- Encloses motor, switches and drive nut of a linear actuator, and stops the nut from turning.
- Two end castings, 72 mm apart, clamp it lengthwise. Their outline is 56 x 35 mm with 2 mm corners; their centring lips measure 52 x 31 mm and reach 2 mm inside.
- The nut's axis lies 15 mm from the body's centre along the width. The nut is 20 mm square. Toward the near side wall it has a tongue 12.6 mm wide and 2 mm high, whose top is 10 mm from the axis.
- The nut slides about 28 mm. At stall it turns against its guide with 0.68 Nm.
- Dust and splashes outside, grease inside; the ends must seal on foam.
- 5,000 a year.

One section serves the whole length, so I extrude it in 6063-T6, saw it, face both ends square and anodise it. The guide for the nut then costs no machining: two rails, 2 mm thick and 2.7 mm high, stand on the side wall.

The rails are 13 mm apart, which gives the 12.6 mm tongue 0.2 mm a side. Their tops stay 0.5 mm clear of the nut's shoulders, so only the tongue's flanks touch. At stall the loaded flank sees about 680 / 9.25 = 74 N; spread over the nut's length this is little for a 2 mm rail.

The wall is 1.8 mm all round. That leaves 52.4 x 31.4 mm inside, 0.2 mm a side over the lips, and a flat end face for the castings' rims. The length is 72 mm, faced, because it sets the distance between the ends.

The part in FreeCAD (millimetres):

```python
"""Housing."""

import FreeCAD as App
import Part
from FreeCAD import Vector

WIDTH, HEIGHT, CORNER = 56, 35, 2
TUBE_L = 72
TUBE_WALL = 1.8
SCREW_AT = (15, 0)
NUT_W = 20
TONGUE_W, TONGUE_H, RAIL_T, RAIL_PLAY, RAIL_GAP = 12.6, 2, 2, 0.2, 0.5
RAIL_AT = [(WIDTH / 2 - TUBE_WALL, side * (TONGUE_W / 2 + RAIL_PLAY + RAIL_T / 2)) for side in (1, -1)]
RAIL_H = WIDTH / 2 - TUBE_WALL - SCREW_AT[0] - NUT_W / 2 + TONGUE_H - RAIL_GAP


def rounded_bar(x, y, width, height, radius):
    """A bar over the tube's length from the corner x, y, its long edges rounded."""
    bar = Part.makeBox(width, height, TUBE_L, Vector(x, y, 0))
    long_edges = [e for e in bar.Edges if abs(e.BoundBox.ZLength - TUBE_L) < 0.01]
    return bar.makeFillet(radius, long_edges)


def section(inset=0):
    """The body's rounded rectangle, over the tube's length."""
    width, height = WIDTH - 2 * inset, HEIGHT - 2 * inset
    return rounded_bar(-width / 2, -height / 2, width, height, max(CORNER - inset, 0.8))


# guide the drive nut; the rails end halfway into the wall
rails = [
    rounded_bar(x - RAIL_H, y - RAIL_T / 2, RAIL_H + TUBE_WALL / 2, RAIL_T, 0.5)
    for x, y in RAIL_AT
]

tube = section().cut(section(TUBE_WALL)).multiFuse(rails).removeSplitter()

result = tube
Part.show(result)
```
